The spray head's motor needs a housing that also hangs the head on its stem. Datum: the top rim of the feed piece below; heights go up.

The feed piece is 46 mm across, with a spigot 42.9 mm across and 2 mm high, and four M3 threads on a 38 mm circle. The motor stands on the spigot: 34 mm in diameter, from 2 to 30 mm, with a plug 11 mm across on top. The stem's shoulder rests 43 mm up. From it a spigot, 19.94 mm across, reaches 10 mm down, with a groove 4.15 mm wide centred 3.8 mm below the shoulder.

The head must turn on the stem for aiming and then be locked. It's sprayed constantly. 2,000 a year.

Long M3 screws from the top can clamp the can on the feed piece if they fit beside the motor. That sets the diameters. On the 38 mm circle they clear the motor by 0.5 mm and a 43 mm bore by 1 mm. With a 1.5 mm wall the can is 46 mm outside, flush with the feed piece.

The roof is 4 mm thick and begins at 31 mm, 1 mm above the motor. It takes the screw heads. Above it a neck, 28 mm across and 8 mm high, surrounds the 20 mm bore for the stem and the plug. Its 4 mm wall gives two M4 locking screws enough thread, level with the stem's groove.

A fine groove runs round the outside at the roof's height, where it doesn't weaken the thin wall. The can is turned from 50 mm bar in 6061, drilled, tapped and painted.

The model, in build123d:

```python
"""Nozzle can."""

from math import atan2, cos, radians, sin, tan
from build123d import *

STEM_THREAD = 20
CAN_D, CAN_H, CAN_WALL, CAN_NECK, CAN_SCREWS = 46, 35, 1.5, 8, 19
SEAM = (0.8, 0.5)
CAN_SEAM = 32.6
CAN_NECK_D = 28
NECK_SCREW = 3.8
Y = Vector(0, 1, 0)
Z = Vector(0, 0, 1)
CUT = Mode.SUBTRACT


def outline(points, plane=Plane.XY, grow=0):
    """A face through (u, v) or (u, v, corner radius), offset outward by grow."""
    area = sum(a[0] * b[1] - a[1] * b[0] for a, b in zip(points, [*points[1:], points[0]]))
    points = list(points) if area > 0 else list(points)[::-1]
    corners = []
    for before, here, after in zip([points[-1], *points], points, [*points[1:], points[0]]):
        a, b = (Vector(q[0] - p[0], q[1] - p[1]).normalized() for p, q in ((before, here), (here, after)))
        spot = Vector(here[0], here[1]) + (a + b).cross(Z) * (grow / (1 + a.dot(b)))
        turn = atan2(a.cross(b).Z, a.dot(b))
        if len(here) == 2 or not here[2]:
            corners.append([spot])
            continue
        radius = max(here[2] + (grow if turn > 0 else -grow), 0.6)
        lead = radius * tan(abs(turn) / 2)
        corners.append([spot - a * lead, spot + (b - a).normalized() * (radius / cos(turn / 2) - radius), spot + b * lead])
    edges = []
    for corner, following in zip(corners, [*corners[1:], corners[0]]):
        if len(corner) == 3:
            edges.append(Edge.make_three_point_arc(*corner))
        if (following[0] - corner[-1]).length > 1e-6:
            edges.append(Edge.make_line(corner[-1], following[0]))
    return Face(Wire(edges)).transform_shape(plane.reverse_transform)


def section(profile):
    """A half section (radius, z), to be revolved about z."""
    return outline(profile, Plane.XZ)


def facing(at, way):
    """The place whose z axis points along way."""
    return Plane(at, z_dir=way).location


def hole(at, along, d, depth, **more):
    return {"at": Vector(at), "along": Vector(along).normalized(), "d": d, "depth": depth, **more}


def tapped(at, along, size, depth, through=True):
    """A coarse metric thread of that depth; the drill goes on past it."""
    pitch = {3: 0.5, 4: 0.7, 5: 0.8, 6: 1, 8: 1.25}[size]
    tap_depth = depth + 2.5 * pitch * through
    return hole(at, along, round(size - pitch, 2), tap_depth + 2 * pitch + 0.3 * size, tap=size, tap_depth=tap_depth)


def drill(holes):
    """Cuts a table of holes, with the drill's point, from the part in hand."""
    tools = []
    for h in holes:
        r, depth = h["d"] / 2, h["depth"]
        point = 0 if h.get("angle") == 180 else r / tan(radians(59))
        wide = h.get("tap", h.get("ream", h["d"])) / 2
        side = [(wide, -1)]
        if sink := h.get("countersink"):
            side = [(sink / 2 + 1, -1), (wide, sink / 2 - wide)]
        if wide > r:
            side += [(wide, step := h.get("tap_depth", depth - point - 0.5)), (r, step)]
        profile = [(0, -1), *side, (r, depth - point), (0, depth)]
        tools.append(Solid.revolve(section(profile), 360, Axis.Z).moved(facing(h["at"], h["along"])))
    add(tools, mode=CUT)


def ring(count, radius, start=0):
    return [(radius * cos(radians(a)), radius * sin(radians(a))) for a in (start + k * 360 / count for k in range(count))]


def seam(d, z):
    """A narrow groove, for a profile that runs up the outside."""
    width, depth = SEAM
    return [(d / 2, z - width / 2), (d / 2 - depth, z - width / 2), (d / 2 - depth, z + width / 2), (d / 2, z + width / 2)]


CAN_ROOF, CAN_TOP = CAN_H - 4, CAN_H + CAN_NECK
CAN_PROFILE = [(CAN_D / 2 - CAN_WALL, 0), (CAN_D / 2, 0), *seam(CAN_D, CAN_SEAM), (CAN_D / 2, CAN_H - 1), (CAN_D / 2 - 1, CAN_H), (CAN_NECK_D / 2, CAN_H),
               (CAN_NECK_D / 2, CAN_TOP - 1), (CAN_NECK_D / 2 - 1, CAN_TOP), (STEM_THREAD / 2, CAN_TOP), (STEM_THREAD / 2, CAN_ROOF),
               (CAN_D / 2 - CAN_WALL, CAN_ROOF)]
CAN_HOLES = [*[hole((*at, CAN_H), -Z, 3.4, 6.5) for at in ring(4, CAN_SCREWS, 45)],
             *[tapped((0, s * CAN_NECK_D / 2, CAN_TOP - NECK_SCREW), Y * -s, 4, 4.2) for s in (-1, 1)]]
profile = CAN_PROFILE
holes = CAN_HOLES

with BuildPart() as piece:
    revolve(section(profile), Axis.Z)
    if holes:
        drill(holes)

result = piece.part
```
